This housing surrounds the sweeping roller of a carpet robot and leads its dirt to a suction duct. Datum: the middle of the roller's axis, x along it, y forward, z up.

- Roller: 56 mm across, 279 mm long, taken out downward. At each end a fixed wedge at |x| = 142.3 to 147, 19.6 mm wide at the axis and 22 mm high, narrowing upward with sides at 3.5°, holds it. Peak torque is 0.4 N m.
- Chassis shelf at z = 32.5, with screws from above at x = ±108 and ±136, y = -20.
- Duct: gasket face at y = -65, opening 76 x 22 mm centred on z = 17.
- Removable sole plate below, top face at z = -20, rising to the duct and, ahead of its mouth, from y = 23.2 up to z = -12 at its front lip, y = 34.9. Two saddles on it, 21 mm wide, at |x| = 143 to 145.6 and up to z = -11, hold the wedges up. M3 screws at (±149.3, -19), (±149.3, 16) and (±110, -37); it comes off often.

Room: 33 mm ahead of the axis, 155 mm to each side. Grit and hair. 2,000 a year.

The housing is open below, so it can be one moulding from a two-plate tool parted along the sole plate. ABS is tough enough for grit at this light load.

The inside follows the roller at about 29.5 mm radius, some 1.5 mm clear of the bristles, behind a 2.5 mm wall. Behind the roller the throat narrows from 184 to 88 mm outside width and ends in the duct's opening. The sole plate forms its floor, which leaves the whole passage open for the mould and for cleaning.

Each end wall has a notch, open at the bottom, with sides at the wedge's 3.5 degrees. The wedge centres itself to within 0.1 mm as it is pushed up, and the flats take the motor's torque.

Four bosses meet the shelf, with ribs ahead of and behind them so that the head can't rock on its screws. Six lugs have 4 mm holes for brass M3 inserts, because threads cut in plastic would wear out under repeated service.

The part in FreeCAD (millimetres):

```python
"""Brush chamber. The brief's datum, the middle of the roller's axis, lies at (0, 222, 28) here."""

import math
import FreeCAD as App
import Part
from FreeCAD import Vector

WALL = 2.5
BOSS_D = 6.0
PILOT_D = 2.4
CORNER_R, ROOT_R = 1.2, 0.6  # inside corners at the roller's ends; those under the throat's roof, and outside where the throat meets the barrel
SHUT_OFF = 3.5  # the lean of edges at which the halves of a mould shut on each other
NOSE_Z = 63
SHELF_Z = NOSE_Z - WALL
DUCT_IN = (76, 22)
DUCT_Z = 45
LIP_Y = (256.9, 259.7)
BRUSH_Y = 222
BRUSH_D = 56
BRUSH_Z = BRUSH_D / 2
MOUNT_FLATS = 19.6
MOUNT_SPIGOT_D = 22
SOLE_Z = 5
SOLE_T = 3
CHAMBER_R = 32
CHAMBER_HALF = 145.2
SOLE_TOP = SOLE_Z + SOLE_T
SLOPE = [(245.2, SOLE_TOP), (LIP_Y[0], 16)]  # the sole's top, from the mouth up to the lip
THROAT_Y, THROAT_HALF, THROAT_Z, RAMP_Y = 157, (92, 44), 58.5, 192
SOLE_SCREWS, HEAD_SCREWS, INSERT = [(149.3, 203), (149.3, 238), (110, 185)], [(136, 202), (108, 202)], (4, 6)


def tan(degrees):
    return math.tan(math.radians(degrees))


def outline(corners, z=0.0, grow=0.0):
    """A closed wire at height z through corners (x, y) or (x, y, radius), moved outward by grow."""
    if sum(a[0] * b[1] - b[0] * a[1] for a, b in zip(corners, corners[1:] + corners[:1])) < 0:
        corners = corners[::-1]
    spots, turns = [Vector(c[0], c[1], z) for c in corners], []
    for k, spot in enumerate(spots):
        come = (spot - spots[k - 1]).normalize()
        go = (spots[(k + 1) % len(spots)] - spot).normalize()
        left = math.copysign(1, come.cross(go).z)
        half = math.acos(max(-1, min(1, come.dot(go)))) / 2
        out = Vector(come.y + go.y, -come.x - go.x, 0).normalize()
        tip = spot + out * (grow / math.cos(half))
        r = max(corners[k][2] + left * grow, 0.2) if len(corners[k]) > 2 and corners[k][2] else 0
        reach = r * math.tan(half)
        turns.append((tip - come * reach, tip - out * (left * r * (1 / math.cos(half) - 1)), tip + go * reach, r))
    edges = []
    for (start, middle, end, r), following in zip(turns, turns[1:] + turns[:1]):
        if r:
            edges.append(Part.Arc(start, middle, end).toShape())
        if (following[0] - end).Length > 1e-4:
            edges.append(Part.LineSegment(end, following[0]).toShape())
    return Part.Wire(edges)


def rect(x0, x1, y0, y1, r=0):
    return [(x0, y0, r), (x1, y0, r), (x1, y1, r), (x0, y1, r)]


def both(half):
    """The whole of a symmetric outline from its right half."""
    return half + [(-c[0], *c[1:]) for c in half[::-1] if c[0]]


def pairs(spots):
    """Each spot and its mirror image on the left."""
    return [(side * s[0], *s[1:]) for s in spots for side in (1, -1)]


def taper(corners, root, tip, draft=0.7, grow=0.0):
    """The outline drawn from height root to tip, narrowing by draft."""
    return Part.makeLoft([outline(corners, root, grow), outline(corners, tip, grow - abs(tip - root) * tan(draft))], True, True)


def along_x(corners, root, tip, grow=0.0):
    """An outline in y and z, drawn along x."""
    shape = Part.Face(outline(corners, root, grow)).extrude(Vector(0, 0, tip - root))
    return shape.rotated(Vector(0, 0, 0), Vector(1, 1, 1), 120)


def along_y(corners, root, tip):
    """An outline in x and z, drawn along y."""
    shape = Part.Face(outline(corners, -root)).extrude(Vector(0, 0, root - tip))
    return shape.rotated(Vector(0, 0, 0), Vector(1, 0, 0), 90)


def boss(x, y, root, tip, d=BOSS_D, draft=0.7):
    """A round boss from root to tip, d across at its tip."""
    return Part.makeCone(d / 2 + (tip - root) * tan(draft), d / 2, tip - root, Vector(x, y, root))


def bore(x, y, z0, z1, d):
    return Part.makeCylinder(d / 2, abs(z1 - z0), Vector(x, y, min(z0, z1)))


def mirrored(shapes):
    """The shapes and their mirror images on the left."""
    return [s for shape in shapes for s in (shape, shape.mirror(Vector(0, 0, 0), Vector(1, 0, 0)))]


def shared_edges(part, a, b):
    """The edges of the part at which the surfaces of a and b meet."""
    edges = []
    for edge in part.Edges:
        middle = Part.Vertex(edge.valueAt((edge.FirstParameter + edge.LastParameter) / 2))
        if all(middle.distToShape(s.Shells[0])[0] < 1e-3 for s in (a, b)):
            edges.append(edge)
    return edges


def ramp_z(y):
    """The top of the sole plate, which climbs from the brush to the duct."""
    sill = DUCT_Z - DUCT_IN[1] / 2
    return SOLE_TOP + (sill - SOLE_TOP) * max(0, min(1, (RAMP_Y - y) / (RAMP_Y - THROAT_Y - 5)))


def under_ramp():
    foot = (RAMP_Y, SOLE_TOP, SOLE_T / 2)
    return along_x([(130, -20), (290, -20), (290, SOLE_TOP), foot, *[(y, ramp_z(y)) for y in (THROAT_Y + 5, 130)]], -180, 180)


def sole_room():
    """What lies under the chamber's rim."""
    half, front = THROAT_HALF[0] + 4, BRUSH_Y + CHAMBER_R
    flat = along_x([(100, -30), (300, -30), (300, chamber_front_z()), (front - 3, chamber_front_z()), SLOPE[0], (100, SOLE_TOP)], -200, 200)
    ramp = under_ramp().common(taper(rect(-half, half, 100, BRUSH_Y), 0, 70, SHUT_OFF, 0.5))
    return ramp.fuse(flat).removeSplitter()


def chamber_front_z():
    """Where the chamber's front wall stands on the sole's slope."""
    (y0, z0), (y1, z1) = SLOPE
    return round(z0 + (z1 - z0) * (BRUSH_Y + CHAMBER_R + 0.5 - y0) / (y1 - y0), 1)


def throat_outline(bend):
    return both([(THROAT_HALF[1], THROAT_Y, 3.5), (THROAT_HALF[1], THROAT_Y + 9, 8), (THROAT_HALF[0], RAMP_Y, bend), (THROAT_HALF[0], BRUSH_Y - 2)])


def chamber_form(inset):
    """The barrel and the throat."""
    top, low = BRUSH_Z + CHAMBER_R, SOLE_Z - inset
    lean = (top - low) * tan(1)
    half = lambda z: CHAMBER_HALF - inset + (top + 1 - z) * tan(0.55)
    barrel = along_x([(BRUSH_Y - CHAMBER_R - lean / 2, low), (BRUSH_Y + CHAMBER_R + lean / 2, low), (BRUSH_Y + CHAMBER_R - lean / 2, top, CHAMBER_R - 1), (BRUSH_Y - CHAMBER_R + lean / 2, top, CHAMBER_R - 1)], -160, 160, -inset)
    barrel = barrel.common(along_y(both([(half(0), 0), (half(top + 1), top + 1)]), 150, 290)).Solids[0]
    throat = taper(throat_outline(2 * inset), THROAT_Z - inset, SOLE_Z, -0.55, -inset)
    if inset:
        barrel = barrel.makeFillet(CORNER_R, [e for e in barrel.Edges if abs(e.CenterOfMass.x) > THROAT_HALF[0] and e.CenterOfMass.z > SOLE_Z + 0.1])
        throat = throat.makeFillet(ROOT_R, [e for e in throat.Edges if e.CenterOfMass.z > THROAT_Z - inset - 0.01])
    return barrel, throat


def mount_notches():
    """Takes the wedges of the brush mounts at both ends, and is open below."""
    top = BRUSH_Z + MOUNT_SPIGOT_D / 2 + 0.1
    half = lambda z: MOUNT_FLATS / 2 + 0.1 + (BRUSH_Z - z) * tan(SHUT_OFF)
    return along_x([(BRUSH_Y - half(0), 0), (BRUSH_Y + half(0), 0), (BRUSH_Y + half(top), top, 5), (BRUSH_Y - half(top), top, 5)], -CHAMBER_HALF - 30, CHAMBER_HALF + 30)


def throat_mouth():
    top = THROAT_Z - WALL
    return along_y(both([(DUCT_IN[0] / 2 - 0.5 + top * tan(SHUT_OFF), 0), (DUCT_IN[0] / 2 - 0.5, top, 2)]), THROAT_Y - 30, THROAT_Y + 4)


def lug(x, y):
    if x > CHAMBER_HALF:
        return [(CHAMBER_HALF - 1, y - 4), (x + 4, y - 4, 3.9), (x + 4, y + 4, 3.9), (CHAMBER_HALF - 1, y + 4)]
    return [(x - 4, y - 4, 3.9), (x + 4, y - 4, 3.9), (x + 4, BRUSH_Y - CHAMBER_R + 1), (x - 4, BRUSH_Y - CHAMBER_R + 1)]


barrel, throat = chamber_form(0)
chamber = barrel.fuse(throat).removeSplitter()
chamber = chamber.makeFillet(ROOT_R, shared_edges(chamber, barrel, throat))
bosses = [boss(x, y, BRUSH_Z + CHAMBER_R / 2, SHELF_Z) for x, y in pairs(HEAD_SCREWS)]
# Ribs bear on the chassis ahead of the screws and behind them
ribs = mirrored([taper(rect(29, 31, THROAT_Y + 6, RAMP_Y), THROAT_Z - 1, SHELF_Z), *[taper(rect(x - 1, x + 1, y + 2, BRUSH_Y + 6), BRUSH_Z + CHAMBER_R / 2, SHELF_Z) for x, y in HEAD_SCREWS]])
chamber = chamber.multiFuse(bosses + ribs).removeSplitter()

barrel_room, throat_room = chamber_form(WALL)
chamber = chamber.cut(barrel_room.fuse(throat_room).removeSplitter()).cut(sole_room())
chamber = chamber.cut(mount_notches()).cut(throat_mouth()).removeSplitter()

lugs = mirrored([taper(lug(x, y), SOLE_TOP, SOLE_TOP + INSERT[1] + 1) for x, y in SOLE_SCREWS])
chamber = chamber.multiFuse(lugs).removeSplitter()
bores = [bore(x, y, SOLE_Z, SOLE_TOP + 10, INSERT[0]) for x, y in pairs(SOLE_SCREWS)] + [bore(x, y, SHELF_Z, SHELF_Z - 8, PILOT_D) for x, y in pairs(HEAD_SCREWS)]
for shape in bores:
    chamber = chamber.cut(shape)

result = chamber.removeSplitter()
Part.show(result)
```
